Jaw of a miniature gripper; 2,000 a year, one pattern for both sides. Datum: sole, below the drive fork; +X opens.

- Guide: T-slot, neck 9.2 wide, foot 14.4 × 2.5, greased. Free length X -4.9 to 10.4.
- Cover underside at Z 4.75; its window leaves X 0.1 to 5.05, Y ±4.55 for the finger carrier and must stay closed from below, which over the stroke means X -4.05 to 9.2.
- Fingers: faces at X 0.575 and 4.575; M3 at Z 10.05; 4 mm collar, 1 deep inside, 0.5 outside; 1.5 mm pins at (Y -2.8, Z 12.15) and (2.8, 7.95). Top at Z 15 at most.
- Drive: steel fork, 4.6 along X, 3 across, Z 1.25 to 3.95, entering from below; a 2.9 mm lever swings under it, from the inner end, where the 4.96 mm piston rod also rises to Z 1.1 under the opening jaw.
- Two 4 mm switches, Y ±2.75, Z 1.55, enter the outer end by 1.5; a 3 × 2 magnet faces them at Z 2.15.

Load: 75 N along X at the finger screw.

Length in the guide matters most here, because the finger pushes 8 mm above the fork's contact. With a 14.4 mm slide, 13.8 mm bears after its end chamfers, and 75 × 8 / 13.8 = 43 N lands on each end. The slide also covers the window throughout.

I mill the jaw from 7075 and hard anodise it for the greased guide. The guide faces are cut in one set-up. The foot is 14 × 2.4 mm and the neck 9.1 mm, so neck and height have 0.1 mm of play before coating.

The tab is 4 × 8.5 mm. At its root 75 × 5.5 / 22.7 = 18 MPa. A 0.5 mm radius blends its two loaded faces, while its sides stay straight to clear the window.

The fork's pocket has 0.8 mm corners, which leave 3 mm of flat wall, exactly the fork's width, to carry the load. A 4.6 mm wide relief below it frees the lever and the rod. The rod is thicker than that, but round: when it reaches the sole, the jaw's end is already 1.6 mm past its axis, and the part still under the jaw is at most 3.8 mm across.

A recess 1.8 mm deep in the outer end passes over the switches, with the magnet's seat in its floor.

The model, in FreeCAD:

```python
"""Jaw. Origin: on the sole, under the lever pocket; +X is the way it opens.
Heights named ..._z are measured from the gripper's underside, 21.95 below the sole."""

from math import radians, tan
import FreeCAD as App
import Part
from FreeCAD import Vector

edge = 0.3              # chamfer of outside edges and of large hole mouths
small_edge = 0.2
sheet_gap = 0.2         # beside a laser-cut one
drill_angle = 140
M3 = (3, 0.5)
block_h = 14.5
head_h = 13
top_z = block_h + head_h
pivot_x = 7
guide_z, guide_w = 21.9, 9.2        # T-slot
tee_h = 2.5
guide_play = 0.1                    # 0.05 once both pieces are hard anodised
corner_r = 1.05                     # inside corners left by a 2 mm cutter
cover_t = 0.8
jaw_stroke = 4
lost_motion = 0.15                  # the play of a pivot and two tips, which the piston makes up for
closed_span = 19
tab_t, tab_w, tab_h = 4, 8.5, 8.5
tab_root_r = 0.5                    # blends the tab's two loaded faces into the slide, down in the cover's window
finger_z = 32
finger_seat_d, inner_seat, outer_seat = 4, 1, 0.5   # recesses round the M3 thread, and their depths on the two faces
finger_pin_d, finger_pin_y, finger_pin_dz = 1.5, 2.8, 2.1       # for the pins that locate a finger
jaw_in, jaw_out = -4.3, 10.1        # the slide's ends, from the lever pocket
foot_w = 14
jaw_pocket_w, jaw_pocket_r = 4.6, 0.8
relief_out, relief_z, jaw_pocket_z = 3.5, 23.2, 25.9
insert_w = 4.6
bond_gap = 0.05
nose_w, nose_z, nose_r, nose_depth = 9.9, 25.7, 1.6, 1.8    # a recess in the outer end passes over the sensors' noses
magnet_d, magnet_l, magnet_z = 3, 2, 24.1           # in the floor of the left jaw's recess, magnetised along the stroke
jaw_travel = jaw_stroke + lost_motion
jaw_x = pivot_x - jaw_travel / 2                    # the lever pocket of a closed jaw
cover_z = top_z - cover_t
sole_z = guide_z + guide_play / 2
foot_h = tee_h - guide_play
slide_h = cover_z - sheet_gap - sole_z
jaw_h = top_z + tab_h - sole_z
tab_out = closed_span / 2 - jaw_x
tab_in = tab_out - tab_t
magnet_x = jaw_out - nose_depth
finger_pins = [(-finger_pin_y, finger_pin_dz), (finger_pin_y, -finger_pin_dz)]
tol = 0.01              # for picking edges by place


def point_h(d):
    return d / 2 / tan(radians(drill_angle / 2))


def polygon_face(points):
    return Part.Face(Part.makePolygon(points + points[:1]))


def rounded_rectangle(length, width, r):
    """Centred on the origin, in the XY plane."""
    x, y = length / 2 - r, width / 2 - r
    arcs = [Part.makeCircle(r, Vector(cx, cy, 0), Vector(0, 0, 1), start, start + 90)
            for cx, cy, start in ((x, y, 0), (-x, y, 90), (-x, -y, 180), (x, -y, 270))]
    edges = []
    for i, arc in enumerate(arcs):
        before = arcs[i - 1]
        edges.append(Part.makeLine(before.valueAt(before.LastParameter), arc.valueAt(arc.FirstParameter)))
        edges.append(arc)
    return Part.Face(Part.Wire(edges))


def stepped_hole(*steps, mouth=0.0, pointed=False):
    """The room of a hole that runs down from z = 0: (diameter, depth) steps, a chamfered mouth, a drill point."""
    rim = steps[0][0] / 2
    points, level = [(0, 0), (rim + mouth, 0)], mouth
    for d, depth in steps:
        points += [(d / 2, -level), (d / 2, -depth)]
        level = depth
    points.append((0, -level - (point_h(steps[-1][0]) if pointed else 0)))
    profile = polygon_face([Vector(x, 0, z) for x, z in dict.fromkeys(points)])
    return profile.revolve(Vector(0, 0, 0), Vector(0, 0, 1), 360)


def bore(piece, hole, direction, *places):
    """Cuts that hole into the piece, at each place of a face that looks along direction."""
    for place in places:
        cutter = hole.copy()
        cutter.Placement = App.Placement(Vector(*place), App.Rotation(Vector(0, 0, 1), Vector(*direction)))
        piece = piece.cut(cutter)
    return piece


def slide_outline():
    """The inverted T, seen along the stroke."""
    guide = (guide_w - guide_play) / 2
    half = [(foot_w / 2, 0), (foot_w / 2, foot_h), (guide, foot_h), (guide, slide_h),
            (tab_w / 2, slide_h), (tab_w / 2, jaw_h)]
    points = half + [(-y, z) for y, z in reversed(half)]
    return polygon_face([Vector(jaw_in, y, z) for y, z in points])


def nose_outline():
    """Open toward the sole."""
    outline = rounded_rectangle(nose_w, 2 * (nose_z - sole_z), nose_r)
    # X to Y, Y to Z
    outline.Placement = App.Placement(Vector(magnet_x, 0, 0), App.Rotation(Vector(1, 1, 1), 120))
    return outline


def tab_outline():
    y = tab_w / 2
    points = [(tab_in + edge, -y), (tab_out - edge, -y), (tab_out, -y + edge), (tab_out, y - edge),
              (tab_out - edge, y), (tab_in + edge, y), (tab_in, y - edge), (tab_in, -y + edge)]
    return polygon_face([Vector(px, py, slide_h) for px, py in points])


def jaw_relief_outline():
    """Open toward the jaw's inner end."""
    length = relief_out - jaw_in + jaw_pocket_w
    return rounded_rectangle(length, jaw_pocket_w, corner_r).translated(Vector(relief_out - length / 2, 0, 0))


def jaw_pocket_outline():
    return rounded_rectangle(insert_w + bond_gap, jaw_pocket_w, jaw_pocket_r)


# a block as wide as the foot, and the tab on its back
jaw = Part.makeBox(jaw_out - jaw_in, foot_w, slide_h, Vector(jaw_in, -foot_w / 2, 0))
jaw = jaw.fuse(tab_outline().extrude(Vector(0, 0, jaw_h - slide_h))).removeSplitter()
tab_root = [e for e in jaw.Edges
            if abs(e.CenterOfMass.z - slide_h) < tol
            and tab_in - tol < e.CenterOfMass.x < tab_out + tol
            and abs(e.CenterOfMass.y) < tab_w / 2 + tol]
jaw = jaw.makeFillet(tab_root_r, tab_root)
jaw = jaw.makeChamfer(small_edge, [e for e in jaw.Edges if e.CenterOfMass.z > jaw_h - tol])
# the slide, and the tab's sides, which stay straight to clear the window
jaw = jaw.common(slide_outline().extrude(Vector(jaw_out - jaw_in, 0, 0))).removeSplitter()
# the slide's chamfered ends lead it into the T-slot and ride on the grease
slide_ends = [e for e in jaw.Edges
              if e.CenterOfMass.x < jaw_in + tol or e.CenterOfMass.x > jaw_out - tol]
jaw = jaw.makeChamfer(edge, slide_ends)
# room for the lever's arms, and the insert's pocket
jaw = jaw.cut(jaw_relief_outline().extrude(Vector(0, 0, relief_z - sole_z)))
jaw = jaw.cut(jaw_pocket_outline().extrude(Vector(0, 0, jaw_pocket_z - sole_z)))
# room for the sensors, and the magnet's seat
jaw = jaw.cut(nose_outline().extrude(Vector(nose_depth, 0, 0))).removeSplitter()
magnet_seat = stepped_hole((magnet_d + bond_gap, magnet_l), pointed=True)
jaw = bore(jaw, magnet_seat, (1, 0, 0), (magnet_x, 0, magnet_z - sole_z))
# finger holes
pin_hole = stepped_hole((finger_pin_d, tab_t / 2), mouth=small_edge)
for side, face, seat_depth in ((-1, tab_in, inner_seat), (1, tab_out, outer_seat)):
    finger_hole = stepped_hole((finger_seat_d, seat_depth), (M3[0], tab_t / 2), mouth=edge)
    jaw = bore(jaw, finger_hole, (side, 0, 0), (face, 0, finger_z - sole_z))
    jaw = bore(jaw, pin_hole, (side, 0, 0), *[(face, y, finger_z + dz - sole_z) for y, dz in finger_pins])

result = jaw
Part.show(result)
```
